Main body of a swinging LED head. Datum: middle of the hinge axis; x along it, y negative toward the free edge, z toward the light; mm.

- Lamp lugs: faces at x ±87.6, outer ends at ±93.5, M3 screws into nuts. A rubber ring 10 x 5 x 2 goes on each side, squeezed by a quarter. A fixed bar must stop the head at 135° from folded; its face lies in a plane 3.5 from the axis and covers 4.2 to 5.8 along that plane, so the bar's nearest edge is 5.5 from the axis.
- Light stack, 3.4 thick under the lens at z 6.5: 140.6 x 46.8, centred at y -29.8, cut by an arc of radius 21.2 about y -58.7. Its 2.4 seal closes to 1.8. Nine ST1.7 lens screws.
- Sensor dome: 12 across, flange 15.5, at y -50.2, O-ring 1 thick; its board on screws at x ±13.
- Flat back, 1.8 thick, on eight ST1.7 screws, with a sealed room behind the sensor.

Folded, it has 63 mm from axis to battery box, within a 200 mm width. It must shed 5 W, outdoors, under 50 N pushes. 100,000 yearly.

ASA stands the sun, and one injection moulding can hold hinge, light and sensor together. Two slides form the neck's ends.

The housing is 195 mm wide and reaches 62 mm from the axis. At the hinge it narrows to a neck with faces at x ±86.1, so 1.5 mm is left for each 2 mm ring. Spigots 5 mm across carry the rings, and pockets behind them hold the nuts. A flat shoulder beside the round neck meets the bar at 135°.

The well's floor lies at z 3.1, which brings the 3.4 mm stack level with the lens. A ledge at z 4.7 gives the seal its 1.8 mm. The floor is 1.6 mm thick, thin enough to pass heat to the space behind.

A dish round the dome opens the sensor's view, and a stepped seat takes its O-ring. Behind it, a 1.6 mm wall rings the sealed room. Ribs reach down to the back and carry a push on it.

The part in CadQuery (millimetres):

```python
"""Head housing."""

import cadquery as cq

WALL, DRAFT = 2, 1
SEAL_RIB = 1.6
RIB_T = 1.2
NECK_R = 5
NECK_X = 86
HINGE_HOLE = 3.2
RING_D = 10
RING_BORE = 5
PAD_H = 0.1
SPIGOT_H = 1.4
HINGE_NUT_X, HINGE_POCKET_L, NECK_POCKET_PITCH = 83, 6.7, 19
HEAD_OPEN = 135
STOP_RISE = 3.5
BOARD_T = 1.6
HEAD_W, HEAD_H, HEAD_R, SHOULDER_Y, NOTCH_R = 195, 62, 12, -10, 5
FACE_Z, CROWN_X, CROWN_R = 6.5, 76.5, 28
BACK_T, BACK_INSET, BACK_TOP, INSIDE_TOP, CEILING_Z = 1.8, 1.4, 1.1, -4.7, 3.4  # the back also covers the hinge nuts
BACK_RIBS, BACK_RIB_L = [(k * 23, -36) for k in (-3, -2, -1, 1, 2, 3)], 32  # they carry a thumb's push on the back
BACK_SCREWS = [(s * x, y) for x, y in ((23, -15.5), (23, -56), (79, -13), (79, -53)) for s in (-1, 1)]
ROOM_RIBS, ROOM_RIB_L = [(s * 10.5, -31) for s in (-1, 1)], 10
BACK_LAND = 2.8
ROOM_W, ROOM_H, ROOM_Y, ROOM_R = 36, 46.2, -35.9, 4  # the sealed room for sensor and leads, along its gasket's middle
SPONGE_W = 3
SPONGE_GAP = 1.3
FIELD_W, FIELD_H, FIELD_Y, FIELD_R, ARCH_Y, ARCH_R = 140.6, 46.8, -29.8, 4, -58.7, 21.2
LENS_RIM = 4.5
NOTCH_W = 4.2
CORD_H = 2.4
CORD_SQUEEZE = 0.6
LENS_SCREWS = [(0, -35.5)] + [(s * x, y) for x, y in ((19.3, -8.7), (61.5, -8.7), (30.6, -50.8), (61.5, -50.8)) for s in (-1, 1)]
SMALL_BOSS = 4
SMALL_PILOT = 1.4
ROW_PITCH = 8.8
ROW_Y = -16.7
REFLECTOR_T, LED_BOARD_T, HEAT_PLATE_T, WELL_T = 2, 0.8, 0.6, 1.6
WELL_Z, LEDGE_Z = FACE_Z - REFLECTOR_T - LED_BOARD_T - HEAT_PLATE_T, FACE_Z - CORD_H + CORD_SQUEEZE
LEAD_Y = ROW_Y - 1.5 * ROW_PITCH
LEAD_SLOT = (12, 4.4, 1)
DOME_D = 12
DOME_Y = -50.2
DOME_WALL = 0.8
SCOOP = [(3.3, DOME_Y, 6.6, 6.6), (4.7, -50.9, 9.4, 7.4), (5.9, -51.5, 12, 8.2), (6.6, -51.9, 14.5, 8.8)]  # z, y and the two radii
DOME_SEAT = 1
SENSOR_SCREW_X = 13
SENSOR_Z = DOME_SEAT - DOME_WALL - BOARD_T


def rounded(width, depth, radius):
    return cq.Sketch().rect(width, depth).vertices().fillet(radius)


def drafted(shape, start, end, taper=DRAFT):
    """The sketch drawn from one height to another, narrowing as it goes."""
    return cq.Workplane("XY", origin=(0, 0, start)).placeSketch(shape).extrude(end - start, taper=taper)


def bosses(places, diameter, start, end):
    """Posts or cored holes that narrow by half a degree toward their end."""
    return (
        cq.Workplane("XY", origin=(0, 0, start))
        .pushPoints(places)
        .circle(diameter / 2)
        .extrude(end - start, taper=DRAFT / 2)
    )


def field(grow=0):
    """The arched outline of the light field."""
    return (
        cq.Sketch()
        .push([(0, FIELD_Y)])
        .rect(FIELD_W + 2 * grow, FIELD_H + 2 * grow)
        .reset()
        .push([(0, ARCH_Y)])
        .circle(ARCH_R - grow, mode="s")
        .reset()
        .vertices()
        .fillet(FIELD_R + grow)
    )


def ears(width, length):
    """A tongue from each lens screw outward to the rim."""
    middles = [(x, y + (length if y > FIELD_Y else -length) / 2) for x, y in LENS_SCREWS]
    return (
        cq.Workplane("XY", origin=(0, 0, WELL_Z))
        .pushPoints(middles)
        .slot2D(length + width, width, 90)
        .extrude(WALL)
    )


def head_outline(inset=0, top=NECK_R + 2):
    x, neck, shoulder, bottom = HEAD_W / 2 - inset, NECK_X - inset, SHOULDER_Y - inset, inset - HEAD_H
    corners = [(x, bottom, HEAD_R - inset), (x, shoulder, 3 - inset), (neck, shoulder, NOTCH_R), (neck, top, 1.5)]
    corners += [(-u, v, r) for u, v, r in reversed(corners)]
    points = [c[:2] for c in corners]
    outline = cq.Sketch().polygon(points + points[:1])
    for u, v, radius in corners:
        outline = outline.reset().vertices(cq.NearestToPointSelector((u, v, 0))).fillet(radius)
    return outline.reset()


def crown(inset=0):
    """The head seen from its lower edge: flat in the middle, falling away to both sides."""
    radius = CROWN_R - inset
    return (
        cq.Workplane("XZ", origin=(0, 0, FACE_Z - CROWN_R))
        .slot2D(2 * (CROWN_X + radius), 2 * radius)
        .extrude(HEAD_H + 5, both=True)
    )


back, rebate = -NECK_R, BACK_T - NECK_R
land = rebate + SPONGE_GAP
sensor_screws = [(s * SENSOR_SCREW_X, DOME_Y) for s in (-1, 1)]

housing = (
    drafted(head_outline(), back, FACE_Z + 1)
    .intersect(crown())
    .edges()
    .filter(lambda e: e.BoundingBox().zmin > back + 1 and abs(abs(e.Center().x) - CROWN_X) > 0.01)
    .fillet(1)
)

# Round neck, with the shoulder that meets the lamp's fixed bar when the head is fully open
stop = (
    cq.Workplane("YZ")
    .center(0, STOP_RISE + 2 * NECK_R)
    .rect(8 * NECK_R, 4 * NECK_R)
    .extrude(HEAD_W, both=True)
    .rotate((0, 0, 0), (1, 0, 0), HEAD_OPEN - 180)
)
around_neck = (
    cq.Workplane("YZ")
    .center(2 * NECK_R, 0)
    .rect(4 * NECK_R, 4 * NECK_R)
    .extrude(HEAD_W, both=True)
    .union(stop)
    .cut(cq.Workplane("YZ").circle(NECK_R).extrude(HEAD_W + 1, both=True))
)
housing = (
    housing.cut(around_neck)
    .union(cq.Workplane("YZ").circle(RING_D / 2 - 0.1).extrude(NECK_X + PAD_H, both=True))  # friction faces
    .union(cq.Workplane("YZ").circle(RING_BORE / 2).extrude(NECK_X + PAD_H + SPIGOT_H, both=True))
)

# The inside
gasket_run = (  # the gasket runs on the bottom wall
    cq.Workplane("XY", origin=(0, BACK_INSET - HEAD_H, rebate))
    .box(ROOM_W + SPONGE_W + 0.4, WALL, SPONGE_GAP, centered=(True, False, False))
)
wall = drafted(
    rounded(ROOM_W + SEAL_RIB, ROOM_H + SEAL_RIB + ROOM_R + 2, ROOM_R + SEAL_RIB / 2), land, CEILING_Z, -DRAFT / 2
).translate((0, ROOM_Y - (ROOM_R + 2) / 2, 0))
wall = wall.cut(
    drafted(
        rounded(ROOM_W - SEAL_RIB, ROOM_H - SEAL_RIB, ROOM_R - SEAL_RIB / 2), land, CEILING_Z, DRAFT / 2
    ).translate((0, ROOM_Y, 0))
)
inside = (
    drafted(head_outline(BACK_INSET + 0.9, INSIDE_TOP), rebate, CEILING_Z)
    .intersect(crown(WALL))
    .union(drafted(head_outline(BACK_INSET, BACK_TOP), back, rebate, 0))
    .union(gasket_run)
    .cut(wall)
    .cut(drafted(field(2.2), WELL_Z - WELL_T, WELL_Z - WELL_T + FACE_Z, 0))
    .cut(drafted(rounded(22, 27, 9), FACE_Z, DOME_SEAT).translate((0, DOME_Y - 5, 0)))
    .cut(bosses(LENS_SCREWS, SMALL_BOSS, WELL_Z, rebate))
    .cut(bosses(BACK_SCREWS, SMALL_BOSS, CEILING_Z, back + BACK_LAND))
)
for places, length in ((BACK_RIBS, BACK_RIB_L), (ROOM_RIBS, ROOM_RIB_L)):
    rib = drafted(rounded(RIB_T + 0.2, length, 0.4), WELL_Z, rebate)
    for x, y in places:
        inside = inside.cut(rib.translate((x, y, 0)))
inside = inside.cut(bosses(sensor_screws, SMALL_BOSS + 1, FACE_Z, SENSOR_Z + BOARD_T))
housing = housing.cut(inside)

# pockets in the neck; the outer two hold the hinge nuts
pockets = (
    cq.Workplane("XY", origin=(0, 0, back))
    .rarray(NECK_POCKET_PITCH, 1, 8, 1)
    .rect(17.4, 5.75)
    .rarray(2 * HINGE_NUT_X + 0.1 - HINGE_POCKET_L, 1, 2, 1)
    .rect(HINGE_POCKET_L, 5.75)
    .extrude(NECK_R - back, taper=DRAFT / 2)
    .intersect(
        cq.Workplane("YZ")
        .polyline([(-3, back), (3, back), (3, 1.55), (0, 3.3), (-3, 1.55)])
        .close()
        .extrude(NECK_X, both=True)
    )
)
hinge_bores = (
    cq.Workplane("YZ", origin=(HINGE_NUT_X - 0.5, 0, 0))
    .circle(HINGE_HOLE / 2)
    .extrude(6)
    .mirror("YZ", union=True)
)
housing = housing.cut(pockets).cut(hinge_bores)

# Well for board and reflector, ledge for the gasket
housing = (
    housing.cut(drafted(field(LENS_RIM - 0.8), LEDGE_Z, LEDGE_Z + WALL, 0))
    .cut(drafted(field(0.2), WELL_Z, WELL_Z + WALL, 0).cut(ears(NOTCH_W - 0.4, 6)))
    .cut(bosses(LENS_SCREWS, SMALL_PILOT, LEDGE_Z, -1))
    .cut(drafted(rounded(*LEAD_SLOT), WELL_Z, WELL_Z - WALL).translate((0, LEAD_Y, 0)))
    .cut(bosses(BACK_SCREWS, SMALL_PILOT, back + BACK_LAND, WELL_Z - 1))
)

# Dish round the sensor dome
scoop = cq.Solid.makeLoft(
    [
        cq.Wire.makeEllipse(across, up, cq.Vector(0, y, z), cq.Vector(0, 0, 1), cq.Vector(1, 0, 0))
        for z, y, across, up in SCOOP
    ]
)
dome_seat = cq.Workplane("XY", origin=(0, DOME_Y, DOME_SEAT))
housing = (
    housing.cut(cq.Workplane(obj=scoop))
    .cut(dome_seat.circle(DOME_D / 2 + 0.1).extrude(3, combine=False))
    .cut(
        cq.Workplane("XY", origin=(0, DOME_Y, DOME_SEAT)).circle(DOME_D / 2 + 1.35).extrude(0.75)
    )  # O-ring seat
    .cut(bosses(sensor_screws, SMALL_PILOT, SENSOR_Z + BOARD_T, 5.2))
)

result = housing
```
